The unit that releases single screws from a feeder weighs about 1.4 kg and must be lined up with the bowl's outlet by height and by angle. This part is the peg it stands on.

- Below: a clamp link with a slit bore, Ø20 and 32 high, which grips the peg and lets it turn and slide when slack.
- Above: the unit's sole, 8 thick, resting level with the link's top. An M8 x 20 countersunk screw comes down through it on the peg's axis.
- Worst load: a hand pressing with 150 N on the unit's far end, 145 mm from the axis, so 22 N m of tilt.
- Nothing may stand out below the link.
- 200 a year, dry indoor air.

The link sets most of this: Ø19.96 for 0.04 of play in its bore, and 32 long, so that the clamp grips the full length and nothing shows at either end. With no free length between link and sole, the peg itself hardly bends.

What is left is the joint to the sole. Behind a 1 mm chamfer the end face is Ø18. The 22 N m tries to tip the sole over that face's edge, 9 mm from the axis, which pulls the screw with 22 / 0.009 = 2.4 kN. A tightened M8 holds several times that. The screw enters the peg by 12, one and a half diameters, which suits an aluminium thread. The thread runs on to 14 so that the screw can't bottom.

6061 bar is enough, and the part is a minute's work on the lathe: turn, drill, tap, part off, then face the other end.

The model, in CadQuery:

```python
"""Escapement stub."""

import cadquery as cq

PITCH = {3: 0.5, 4: 0.7, 5: 0.8, 6: 1, 8: 1.25, 10: 1.5, 12: 1.75}
ROD_D = 20
ROD_PLAY = 0.04
LINK_H = 32
SOLE_T = 8


def drill(seat, d, depth):
    return seat.circle(d / 2).extrude(-depth, combine=False)


def tap_drill(d):
    return round(d - PITCH[d] + 0.01, 1)


def tap(seat, d, screw_length):
    """A blind thread for a screw of that length, with the tap drill running on under it."""
    thread = drill(seat, d, screw_length + 1.5 * PITCH[d])
    return thread.union(drill(seat, tap_drill(d), screw_length + 3.5 * PITCH[d]))


def rod(d, zs, edge=1):
    return (
        cq.Workplane("XY", origin=(0, 0, zs[0]))
        .circle(d / 2)
        .extrude(zs[1] - zs[0])
        .faces("<Z or >Z")
        .edges()
        .chamfer(edge)
    )


stub = rod(ROD_D - ROD_PLAY, (-LINK_H, 0))
stub = stub.cut(tap(cq.Workplane("XY", origin=(0, 0, SOLE_T)), 8, 20))

result = stub
```
